This is the rear half of the adjustable rod in a wrist-powered hand; it hooks into the forearm cuff. Datum: its pivot axis, with lengths measured forward along the rod.

The cuff offers a pocket 18 wide with its floor 6.2 below the pivot. Slots on both sides reach 12.9 from the middle. They come down from above, 7.3 wide, run forward only 4.4 high, and end in a 7.3 mm round at the pivot. A ledge in the pocket stands 0.8 behind the pivot and takes the push. The rod is hooked in upright, and must not come out once it lies down.

The adjuster's mouth is 11.8 ahead. It has a right-hand thread for an 8.5 mm stud of 2.5 pitch, 1.3 deep, with 10.5 engaged. Turning it makes the rod up to 2.5 shorter or 7.5 longer, half of that at this thread; at the longest 6.75 stays engaged, and the load there is 145 N at most. The setting must not drift. Load: 220 N, pull and push. It swings about 15° in use.

The slots set a puzzle: pass when upright, hold when lying. Trunnions of 7 mm, flattened 0.6 mm behind their axis, solve it. Upright they are 4.1 mm high and pass the 4.4 mm run; lying down they stand 7 mm high and cannot.

The head between them is 17.2 mm wide, so the ledge bears on nearly the whole pocket width. Its rear edges are rounded by 1.5 mm.

I print it solid in PETG, lying flat, so that the layers run along the pull. The 6 mm shank has about 27 mm² after its two small grooves: 220/27 = 8 MPa. The stud is flattened to 5.6 mm above and below. Only its lower flat rests on print support, and that flat touches no thread. A 3 mm hole in one side takes a rubber plug, which presses the flanks together and holds the setting.

The part in CadQuery (millimetres):

```python
"""Rod end. Along z from the trunnions' axis, with the right-hand thread."""

import math

import cadquery as cq

ADJUST = (-2.5, 7.5)  # the most that the adjuster shortens and lengthens the rod, half of it at this thread
HEAD_HALF, HEAD_H, HEAD_REAR, HEAD_FRONT, HEAD_CORNER = 8.6, 9, -0.6, 6, 1.5
TRUNNION_D = 7
TRUNNION_END = 12.4
SHANK_D, SHANK_GROOVE = 6, (1.4, 0.5)
BARREL_AT = 11.8
BARREL_LENGTH = 23.5
THREAD_D, THREAD_PITCH, THREAD_DEPTH, THREAD_FLAT = 8.5, 2.5, 1.3, 0.25  # coarse, to run as printed
STUD_FLATS = 5.6  # the studs print lying, with their layers along the pull; only the lower flat, which touches nothing, rests on support
PLUG_D, PLUG_Y, PLUG_AT = 3, (-0.4, 4.1), 7  # rubber in one side of each stud presses the flanks together and keeps the setting
ENGAGED = (BARREL_LENGTH + ADJUST[0]) / 2


def thread(z0, z1, datum, hand):
    """A threaded rod along z whose crest points to +x at the datum. hand: 1 right, -1 left."""
    crest, root = THREAD_D / 2, THREAD_D / 2 - THREAD_DEPTH
    flat = 180 * THREAD_FLAT / THREAD_PITCH
    start = hand * 360 * (z0 - datum) / THREAD_PITCH

    def spot(r, angle):
        a = math.radians(start + angle)
        return (r * math.cos(a), r * math.sin(a))

    def flank(way):
        return [spot(crest - THREAD_DEPTH * k / 8, way * (flat + (180 - 2 * flat) * k / 8)) for k in range(9)]

    return (
        cq.Workplane("XY", origin=(0, 0, z0))
        .moveTo(*spot(crest, -flat))
        .threePointArc(spot(crest, 0), spot(crest, flat))
        .spline(flank(1)[1:], includeCurrent=True)
        .threePointArc(spot(root, 180), spot(root, 180 + flat))
        .spline(flank(-1)[-2::-1], includeCurrent=True)
        .close()
        .twistExtrude(z1 - z0, hand * 360 * (z1 - z0) / THREAD_PITCH)
    )


def stud(z0, z1, datum, hand):
    """A threaded stud with both ends chamfered to the thread's root, and a flat above and below."""
    root, crest = THREAD_D / 2 - THREAD_DEPTH - 0.2, THREAD_D / 2 + 0.2
    rise = crest - root
    blank = (
        cq.Workplane("XZ")
        .polyline([(0, z0), (root, z0), (crest, z0 + rise), (crest, z1 - rise), (root, z1), (0, z1)])
        .close()
        .revolve(360, (0, 0, 0), (0, 1, 0))
    )
    slab = cq.Workplane("XY", origin=(0, 0, z0 - 1)).rect(STUD_FLATS, 2 * THREAD_D).extrude(z1 - z0 + 2)
    return thread(z0 - 0.5, z1 + 0.5, datum, hand).intersect(blank.intersect(slab))


head = (
    cq.Workplane("XY", origin=(0, 0, HEAD_REAR))
    .rect(HEAD_H, 2 * HEAD_HALF)
    .extrude(HEAD_FRONT - HEAD_REAR)
    .edges("|Y and <Z")
    .fillet(HEAD_CORNER)
)

half_chord = math.sqrt((TRUNNION_D / 2) ** 2 - HEAD_REAR**2)
trunnions = (
    cq.Workplane("XZ")
    .moveTo(-half_chord, HEAD_REAR)
    .threePointArc((0, TRUNNION_D / 2), (half_chord, HEAD_REAR))
    .close()
    .extrude(TRUNNION_END, both=True)
)

shank = cq.Workplane("XY").circle(SHANK_D / 2).extrude(BARREL_AT + 2)

groove_in, groove_out = SHANK_D / 2 - SHANK_GROOVE[1], SHANK_D
grooves = (
    cq.Workplane("XY", origin=(0, 0, HEAD_FRONT))
    .pushPoints([(0, s * (groove_in + groove_out) / 2) for s in (-1, 1)])
    .rect(SHANK_GROOVE[0], groove_out - groove_in)
    .extrude(BARREL_AT - 0.5 - HEAD_FRONT)
)

plug = (
    cq.Workplane("XZ", origin=(0, PLUG_Y[0], BARREL_AT + PLUG_AT))
    .circle(PLUG_D / 2)
    .extrude(-(THREAD_D - PLUG_Y[0]))
)

result = (
    head.union(trunnions)
    .union(shank)
    .cut(grooves)
    .union(stud(BARREL_AT, BARREL_AT + ENGAGED, BARREL_AT, 1))
    .cut(plug)
)
```
